- Carries an open booklet, 280 x 100 mm and 60 g, in front of a seated exhibition robot whose finger follows the lines.
- Two flat metal arms support it from below, with four M5 threads. From the booklet's centre, x to the robot's left and y to its back: (107, 31), (107, -19), (-50, 17) and (-85, -18) mm.
- The booklet must lie flat over the fixings.
- Children press on it: 20 N down on any corner.
- It should be light, as the whole exhibit is carried by one person.
- Indoors, dry; ten a year.

A flat board does this job, and plywood is light, stiff and kind to children's hands. I cut it from 9 mm sheet at 282 x 102 mm, 1 mm more than the booklet all round, with 4 mm corners, and paint it.

The M5 screws go in from above. Their holes are countersunk to 11.2 mm, so the heads lie flush and the booklet stays flat.

Three windows under the booklet take out about 31% of the area. They leave 18 mm rails at front and back, and solid wood round all four screws. The worst corner overhangs the solid part by 39 mm: 20 x 39 = 780 N mm on one 18 x 9 mm rail, whose section modulus is 243 mm³, gives 3.2 MPa. That is little for plywood. The window corners have an 8 mm radius, so there is no sharp notch for a crack to start from.

CAD program (build123d, mm):

```python
"""Book tray."""

from build123d import *

CLEAR = {2: 2.4, 2.5: 2.9, 3: 3.4, 4: 4.5, 5: 5.5}  # ISO 273 medium
BOOK, BOOK_AT, TRAY_T = (280, 100, 4), (18, -114, 350), 9
TRAY_WINDOWS, TRAY_RAIL, TRAY_WINDOW_R = [(-115, 26), (0, 55), (63, 55)], 17, 8  # middle and width of each; they lighten the tray under the booklet
TRAY_POSTS = [(125, -38), (0, -65)]
TRAY_SINK = 11.2
TRAY_ARM_T = 5
TRAY_ARM_SCREWS = [(45, 0), (95, 0)]
TRAY_ARM_TURNS = (-90, -135)


def level(z):
    return Plane.XY.offset(z)


TRAY_ARMS = [Location((*at, BOOK_AT[2] - TRAY_T - TRAY_ARM_T), turn) for at, turn in zip(TRAY_POSTS, TRAY_ARM_TURNS)]
TRAY_HOLES = [tuple((arm * Pos(*at)).position - BOOK_AT)[:2] for arm in TRAY_ARMS for at in TRAY_ARM_SCREWS]

with BuildPart() as tray:
    with BuildSketch():
        RectangleRounded(BOOK[0] + 2, BOOK[1] + 2, 4)
        for x, width in TRAY_WINDOWS:
            with Locations((x, 0)):
                RectangleRounded(width, BOOK[1] - 2 * TRAY_RAIL, TRAY_WINDOW_R, mode=Mode.SUBTRACT)
    extrude(amount=TRAY_T)
    with Locations(level(TRAY_T)), Locations(*TRAY_HOLES):
        CounterSinkHole(CLEAR[5] / 2, TRAY_SINK / 2, counter_sink_angle=90)

result = tray.part
```
